Where a servo motor's power cable enters, a plastic cover is screwed over a window in the aluminium body. The joint must keep dust out, and the window's edge must not chafe the wires. Positions run rearward from the cover's front end, on the body's flat side.

- Cover: 18 x 30 mm, with a wire room 11 mm wide and end walls 2 mm thick. The front wall is open at the bottom over 8.6 mm for the cable, and a rubber bush fills the opening, flush with the cover's underside.
- It stands on two 6 mm round feet at 11.5 mm, 10 mm either side of centre, which hold it 1.0 mm off the body.
- Window: 11 mm wide, from the seam to 16.3 mm, with R2.5 corners at its rear, through a wall about 3 mm thick. Up to 8 mm, a spigot closes it 2.5 mm down.
- Six insulated wires of 1.1 to 1.3 mm pass through it.
- The body has a flush seam across at 5.5 mm.
- Motors run in air up to 40 °C, and their housings get much hotter.
- 10,000 a year.

One nitrile moulding does both jobs: a sheet with a raised bead seals the cover, and a sleeve lines the window.

The cover's feet fix the gap at 1.0 mm, so the squeeze doesn't depend on how hard the screws are tightened. The sheet is 0.8 mm thick and stays slack. The bead stands 1.25 mm from the body and is pressed down by a fifth. It is 1 mm wide, follows the cover's walls round the wire room, and passes inside the feet. Below the cable it presses on the bush instead of the wall, rubber on rubber. Two 6.3 mm holes let the feet stand on the body itself.

The sleeve starts at 8.3 mm, just behind the spigot. It is 0.8 mm thick and 3 mm long, about as deep as the wall, and holds the wires off the cut edges. It leaves an opening of 6.4 x 9.4 mm for the six wires. It also holds the gasket in place while the wires are spliced and the cover is still off.

The model, in build123d:

```python
"""Power gasket."""

from build123d import *

FRONT_L = 19.5
FRAME_L = 29
FRAME_Z = FRONT_L
LEAD_Z = FRAME_Z + FRAME_L
REGISTER_L = 2.5
REGISTER_DEEP = REGISTER_L + 0.3
WINDOW_END, WINDOW_W, WINDOW_R = 10.8, 11, 2.5  # open to the front, so that wires are laid in, not threaded
COVER_SCREW_AT = 6
COVER_W = 30
COVER_SCREW_SIDE = 10
COVER_ROOM_W = 11
FOOT_D = 6
BEAD_W, BEAD_H, BEAD_IN = 1, 1.25, 0.5
POWER_Z = 43
POWER_L = 18
POWER_SCREW = LEAD_Z + COVER_SCREW_AT - POWER_Z
GASKET_T, SLEEVE_T, SLEEVE_L = 0.8, 0.8, 3  # the gasket's sleeve lines the wire window


def outlet_gasket(length, screw, window_at, window_l, window_w, sleeve):
    with BuildPart() as gasket:
        with BuildSketch():
            with Locations((length / 2, 0)):
                RectangleRounded(length, COVER_W, 1.5)
            with Locations((screw, 0)), GridLocations(0, 2 * COVER_SCREW_SIDE, 1, 2):
                Circle(FOOT_D / 2 + 0.15, mode=Mode.SUBTRACT)
        extrude(amount=GASKET_T)
        with BuildSketch():  # bead, under the cover's wall
            with Locations((length / 2, 0)):
                RectangleRounded(length - 2 * BEAD_IN, COVER_ROOM_W + 2 * BEAD_W + 0.4, 2 * BEAD_W)
                RectangleRounded(length - 2 * (BEAD_IN + BEAD_W), COVER_ROOM_W + 0.4, BEAD_W, mode=Mode.SUBTRACT)
        extrude(amount=BEAD_H)
        with BuildSketch():
            with Locations((window_at, 0)):
                RectangleRounded(window_l, window_w, WINDOW_R)
        extrude(amount=-sleeve)
        with BuildSketch():
            with Locations((window_at, 0)):
                RectangleRounded(window_l - 2 * SLEEVE_T, window_w - 2 * SLEEVE_T, WINDOW_R - SLEEVE_T)
        extrude(amount=sleeve, both=True, mode=Mode.SUBTRACT)
    return gasket.part


length = WINDOW_END - REGISTER_DEEP

result = outlet_gasket(POWER_L, POWER_SCREW, LEAD_Z + WINDOW_END - length / 2 - POWER_Z, length, WINDOW_W, SLEEVE_L)
```
